- Design the piece that holds one end of a drone's plastic canopy to the deck plate inside it.
- Datum: z = 0 on the deck's top face; y outward from the machine's centre; x = 0 in its middle plane.
- The deck ends at y = 177. M3 threaded standoffs stand beneath it at x = ±28, y = 163, with 3.4 mm holes through the deck.
- The canopy's inner face is at y = 183.6 where z = −29, and leans inward by 4.6° toward the top. It has 3.4 mm holes there, at x = ±32.
- The canopy's lower rim is at z = −35.
- The canopy is put on last, so nobody can reach behind this piece to hold a nut.
- Load: about 6 N, from a canopy of some 0.4 kg at 3 g, plus handling.
- Wet at times. 600 needed yearly.

The piece joins a level deck to a nearly upright wall, so one bend in 2 mm sheet does it. The blank is laser-cut with all its holes. I choose 5052-H32 because it takes an inside radius of 2 mm without cracking, which 6061-T6 may not.

The foot lies on the deck and has two 3.4 mm holes for the standoffs' screws. Past the deck's edge the sheet turns down and leans out by 4.6°, so that it lies flat against the canopy. A square bend would touch only along a line and pull the plastic out of shape.

The hanging flange ends 0.3 mm above the canopy's rim. Its two 4.2 mm holes take M3 clinch nuts, so the canopy's screws go in from outside with nothing to hold behind. A width of 80 mm leaves 8 mm from the outer holes' centres to the edges. The load is trivial; the thickness serves the clinch nuts and handling.

The part in build123d (millimetres):

```python
"""Shell bracket. As it lies at the rear; the front one is turned half round. Here z counts from the ground: the deck's top face, the brief's z = 0, is at z = 497."""

import math
from build123d import *

ARM_Z = 468
PLATE_T, PLATE_GAP = 4, 50
UPPER_PLATE_Z = ARM_Z + PLATE_GAP / 2
POSTS = [(sx * x, sy * y) for x, y in ((28, 163), (158, 60)) for sy in (-1, 1) for sx in (-1, 1)]
SEAM_Z = 462
SHELL_WALL = 1.9
CANOPY_ROWS = [(SEAM_Z, 189, 44, 186, 57), (512, 185, 43, 182, 56), (515, 182, 42, 180, 55), (518, 155, 49, 178, 56), (530, 138, 55, 169, 57),
               (562, 122, 60, 145, 57), (566, 117, 62, 142, 57), (576, 98, 70, 133, 56), (594, 65, 56, 76, 48), (595, 59, 52, 68, 44)]
CANOPY_SCREW_X, CANOPY_SCREW_Z = 32, 468
FACE_TILT = math.degrees(math.atan2(CANOPY_ROWS[0][3] - CANOPY_ROWS[1][3], CANOPY_ROWS[1][0] - SEAM_Z))
BRACKET_T, BRACKET_R, BRACKET_WIDTH, BRACKET_HEEL, BRACKET_TOE_Z, CLINCH_HOLE = 2, 2, 80, 154, 462.5, 4.2  # the canopy screws go into two brackets
CLEAR = {3: 3.4, 4: 4.5, 5: 5.5, 6: 6.2, 8: 8.2}
UP = (Align.CENTER, Align.CENTER, Align.MIN)


def sin(a):
    return math.sin(math.radians(a))


def cos(a):
    return math.cos(math.radians(a))


def tan(a):
    return math.tan(math.radians(a))


def outline(points, plane=Plane.XY):
    """A closed sketch through (u, v) or (u, v, corner radius)."""
    with BuildSketch(plane) as sketch:
        with BuildLine():
            Polyline(*[p[:2] for p in points], close=True)
        make_face()
        for p in points:
            if len(p) > 2 and p[2]:
                fillet(sketch.vertices().sort_by_distance((*p[:2], 0))[0], p[2])
    return sketch.sketch


def bore(at, along, d, depth, point=False, mode=Mode.SUBTRACT):
    """A hole in the part being built; a blind one ends in the drill's point."""
    with Locations(Plane(at, z_dir=along)):
        Cylinder(d / 2, depth, align=UP, mode=mode)
        if point:
            with Locations((0, 0, depth)):
                Cone(d / 2, 0, d / 2 / tan(59), align=UP, mode=mode)


def end_face(sy, x, z, inset=0.0):
    """A plane on the canopy's front (sy = -1) or rear face, looking out."""
    normal = Vector(0, sy * cos(FACE_TILT), sin(FACE_TILT))
    return Plane(Vector(x, sy * (CANOPY_ROWS[0][3] - (z - SEAM_Z) * tan(FACE_TILT)), z) - normal * inset, x_dir=(-sy, 0, 0), z_dir=normal)


CANOPY_SCREWS = [end_face(sy, sx * CANOPY_SCREW_X, CANOPY_SCREW_Z) for sy in (-1, 1) for sx in (-1, 1)]
BRACKET_FOOT_Z = UPPER_PLATE_Z + PLATE_T
BRACKET_HOLES = [p for p in POSTS if p[1] > BRACKET_HEEL]


def bracket_corner():
    """Where the bracket's two outer faces meet, and the length of its hanging flange."""
    top = BRACKET_FOOT_Z + BRACKET_T
    return CANOPY_ROWS[0][3] - (top - SEAM_Z) * tan(FACE_TILT) - SHELL_WALL / cos(FACE_TILT), top, (top - BRACKET_TOE_Z) / cos(FACE_TILT)


y, z, hang = bracket_corner()
t, toe = BRACKET_T, (y + hang * sin(FACE_TILT), z - hang * cos(FACE_TILT))
side = [(BRACKET_HEEL, z), (y, z, BRACKET_R + t), toe, (toe[0] - t * cos(FACE_TILT), toe[1] - t * sin(FACE_TILT)),
        (y - t * tan(45 - FACE_TILT / 2), z - t, BRACKET_R), (BRACKET_HEEL, z - t)]
with BuildPart() as bracket:
    extrude(outline(side, Plane.YZ), BRACKET_WIDTH / 2, both=True)
    for x, y in BRACKET_HOLES:
        bore((x, y, BRACKET_FOOT_Z), (0, 0, 1), CLEAR[3], t)
    for face in CANOPY_SCREWS[2:]:
        bore(face.origin, -face.z_dir, CLINCH_HOLE, 6)

result = bracket.part
```
